Four tubular posts carry the deck of a transport robot. Each post needs a foot at the bottom and a head at the top, and one piece should serve as both. Datum: the pedestal's centre, first quadrant.

- Post: 30 mm square, centred at (234, 190), welded on.
- Bolts: M8 at (205, 130) and (205, 160), with 14 mm heads. As a foot, it lies under the heads. As a head, it holds weld nuts with 10.4 mm centring collars.
- Locating dowel in the chassis: 6 mm at (233, 140), under two of the feet.
- Room: frame cladding at x = 253.5 and y = 228.
- Loads per post: 100 N uplift and 6.4 N m of bending.
- Coated with the frame.
- 800 a year, turned over for left and right.

One flat outline has to work at both ends of a post and on both hands. A laser-cut plate without folds does that simply by being turned over.

It measures 61 x 95 mm and stays inside the cladding. Both bolt holes are 10.5 mm. That centres the weld nut's collar at the top, and at the bottom still leaves a 14 mm head a bearing ring of 67 mm². The dowel hole is 6.6 mm, which locates the frame within 0.3 mm and forgives some welding distortion.

The thickness is 4.76 mm. The uplift acts about 42 mm from the nearer bolt and adds 4.2 N m to the 6.4. Beside that bolt's hole 50.5 mm of width remain, a modulus of 190 mm³, so the stress is about 55 MPa. S235 stands four times that and welds readily to the post.

The part in FreeCAD (millimetres):

```python
"""End plate. About the pedestal's middle and its own mid-plane."""

import FreeCAD as App
import Part
from FreeCAD import Vector

WELD_NUT_HOLE = 10.5
PAD_T, PAD_X, PAD_Y = 4.76, (191, 252), (115, 210)  # end plates
PAD_BOLT_X, PAD_BOLT_Y, PAD_DOWEL = 205, (130, 160), (233, 140)
DOWEL_D = 6


def window(us, vs, r, z, t):
    box = Part.makeBox(us[1] - us[0], vs[1] - vs[0], t, Vector(us[0], vs[0], z))
    corners = [
        e
        for e in box.Edges
        if abs(e.Vertexes[0].Z - e.Vertexes[1].Z) > t / 2
    ]
    return box.makeFillet(r, corners)


def hole(x, y, r):
    return Part.makeCylinder(r, PAD_T + 2, Vector(x, y, -PAD_T / 2 - 1))


plate = window(PAD_X, PAD_Y, 3, -PAD_T / 2, PAD_T)
holes = [hole(PAD_BOLT_X, y, WELD_NUT_HOLE / 2) for y in PAD_BOLT_Y]
holes.append(hole(*PAD_DOWEL, DOWEL_D / 2 + 0.3))
plate = plate.cut(holes)

result = plate
Part.show(result)
```
